The front of a mower's cutting deck hangs on two levers inside the frame. Design one; the same part has to serve left and right. Work from its pivot axis, x forward and z up, with the deck near the top of its travel.

- Pivot: M10 bolt, clamping the lever to the end of a 15 mm sleeve.
- Deck pin: M8, 140 mm straight behind.
- On a line leaning 14° forward of upright: an M10 actuator pin at 60 mm, an M8 pin for a rod to the rear levers at 82 mm, and a 20 mm cross tube, welded in, at 112 mm.

The actuator pushes with 1,500 N. If the deck jams, take its whole moment, 90 N m, as reaching the deck pin. The lever swings 8° up and 52° down. Grass and water get everywhere. 800 a year.

Five holes in one plane and forces in that plane call for a flat bell-crank shape, laser-cut from 6 mm S355. A flat plate has no hand, so one shape serves both sides.

With the deck jammed, the pin sees 90 / 0.14 = 643 N. The arm tapers from a 20 mm radius at the pivot to 12 mm at the deck pin, following the bending moment. Its highest stress is near the pivot: 643 × 120 / 1,422 = 54 MPa.

The upper limb has a 16 mm radius round the tube. The three holes along it leave at least 12 mm of steel between them. The inside corner where the two limbs meet is in tension if the deck jams on its way up, so an 18 mm radius there runs smoothly into both. A small web with the same radius would run into the upper limb and leave a sharp corner, where the edge turns by about 40°. M8 holes are 8.3 mm and M10 holes 10.3, to keep play out of the deck's height. The tube's hole is 20.3 mm for welding.

The part in CadQuery (millimetres):

```python
"""Lift arm. Inside the frame; carries the front of the deck. Drawn flat about its pivot: x is forward, y is up"""

import math
import cadquery as cq

LEVER = 6  # thickness of the plate
ARM_L, PIN_R, ROD_R, TIE_R, CRANK_LEAN = 140, 60, 82, 112, 14
PIN_DX, PIN_DZ = PIN_R * math.sin(math.radians(CRANK_LEAN)), PIN_R * math.cos(math.radians(CRANK_LEAN))
ROD_DX, ROD_DZ = PIN_DX * ROD_R / PIN_R, PIN_DZ * ROD_R / PIN_R
TIE_DX, TIE_DZ = PIN_DX * TIE_R / PIN_R, PIN_DZ * TIE_R / PIN_R
TIE_D = 20


def polar(radius, angle):
    return radius * math.cos(math.radians(angle)), radius * math.sin(math.radians(angle))


def link(a, radius_a, b, radius_b):
    """A plate round two circles."""
    way = math.degrees(math.atan2(b[1] - a[1], b[0] - a[0]))
    spread = math.degrees(math.acos((radius_a - radius_b) / math.dist(a, b)))

    def rim(centre, radius, angle):
        x, y = polar(radius, way + angle)
        return centre[0] + x, centre[1] + y

    return (
        cq.Workplane("XY")
        .moveTo(*rim(a, radius_a, spread))
        .threePointArc(rim(a, radius_a, 180), rim(a, radius_a, -spread))
        .lineTo(*rim(b, radius_b, -spread))
        .threePointArc(rim(b, radius_b, 0), rim(b, radius_b, spread))
        .close()
        .extrude(LEVER)
    )


def pins(points, diameter):
    return cq.Workplane("XY").pushPoints(points).circle(diameter / 2).extrude(LEVER)


tie = True
arm = True

top, top_r = ((TIE_DX, TIE_DZ), 16) if tie else ((ROD_DX, ROD_DZ), 12)
plate = link((0, 0), 20, top, top_r)
if arm:
    plate = plate.union(link((0, 0), 20, (-ARM_L, 0), 12))
    # inside corner between the two
    plate = plate.edges("|Z").edges(cq.selectors.NearestToPointSelector((-15, 19, LEVER / 2))).fillet(18)
    plate = plate.cut(pins([(-ARM_L, 0), (ROD_DX, ROD_DZ)], 8.3))
if tie:
    plate = plate.cut(pins([top], TIE_D + 0.3))
    plate = plate.cut(pins([(PIN_DX, PIN_DZ)], 10.3))  # actuator pin
plate = plate.cut(pins([(0, 0)], 10.3))

result = plate
```
